This is the fixed iron of an AC servo motor with eight magnet poles. It carries twelve coils and closes the magnetic path around them. We build 30,000 motors a year, with one in each.

Its seat is a Ø74 JS7 bore in an aluminium housing, running 60 mm rearward from a shoulder. The housing may reach 100 °C and must still hold the core against 5.7 N·m of reaction torque.

Inside it turns a Ø40.6 rotor, whose magnets cover the same 60 mm. The magnets sit in two offset rows, which deals with cogging.

Each coil has 280 turns of 0.3 mm wire and links 0.42 mWb at the peak, at 200 Hz at 3,000 rpm and 300 Hz at top speed. The winding needle needs a 2 mm opening from the bore. Slot insulation comes in straight lengths. Moulded insulators lie flat on both ends.

A field that alternates at up to 300 Hz would heat solid steel with eddy currents. The core is therefore a 60 mm stack of stamped 0.35 mm sheets of M270-35A, welded along the back.

Each of the twelve teeth is 5 mm wide: 0.42 mWb / (5 × 60 mm²) = 1.4 T. The ring behind the slots is 3.05 mm thick and carries 1/√3 of a tooth's flux, so 0.42 / √3 / (3.05 × 60) gives 1.3 T. The slots are straight, for the straight insulation, and open to the bore through 2 mm mouths for the needle.

The Ø42 bore leaves 0.7 mm around the rotor. The back is ground to Ø74.1 js6 on a mandrel, which makes it true to the bore. It is 0.075 to 0.125 mm tight in the housing. At 100 °C the aluminium has grown about 10⁻⁵ × 74 × 80 = 0.059 mm more than the steel, so at least 0.016 mm of grip remains.

The part in build123d (millimetres):

```python
"""Stator core. Its round back is ground, so that the shrink fit stays tight in the hot housing"""

from build123d import *

STATOR_FIT = 0.1
STACK_L = 60
TEETH, STATOR_D, BORE_D, TOOTH_W, SLOT_IN, SLOT_OUT, SLOT_MOUTH = 12, 74, 42, 5, 22, 34, 2
LINER_T = 0.5
LINER_R = 0.2
LINER_LIP = 2.3
TOOTH_STEP = 360 / TEETH


def slot_side(inset=0):
    """Corners of half a slot that is centred on +x: under the tooth's tip, then along its flank into the yoke."""
    flank, tip = TOOTH_W / 2 + inset, SLOT_IN + inset
    corners = [(tip, TOOTH_W / 2 + LINER_LIP), (tip, flank), (STATOR_D / 2, flank)]
    return [tuple(Vector(p).rotate(Axis.Z, -TOOTH_STEP / 2))[:2] for p in corners]


def slot(inset=0):
    side = slot_side(inset)
    with BuildSketch() as shape:
        Polygon(*side, *[(x, -y) for x, y in side[::-1]], align=None)
        Circle(SLOT_OUT - inset, mode=Mode.INTERSECT)
        fillet([v for v in shape.vertices() if abs(v.Y) > SLOT_MOUTH], LINER_R + LINER_T - inset)
    return shape.sketch


def lamination(bore, outside):
    with BuildSketch() as sheet:
        Circle(outside / 2)
        Circle(bore / 2, mode=Mode.SUBTRACT)
        with PolarLocations(0, TEETH):
            add(slot(), mode=Mode.SUBTRACT)
        with PolarLocations(SLOT_IN, TEETH):
            Rectangle(6, SLOT_MOUTH, mode=Mode.SUBTRACT)
    return sheet.sketch


with BuildPart() as core:
    with BuildSketch():
        add(lamination(BORE_D, STATOR_D + STATOR_FIT))
    extrude(amount=STACK_L)

result = core.part
```
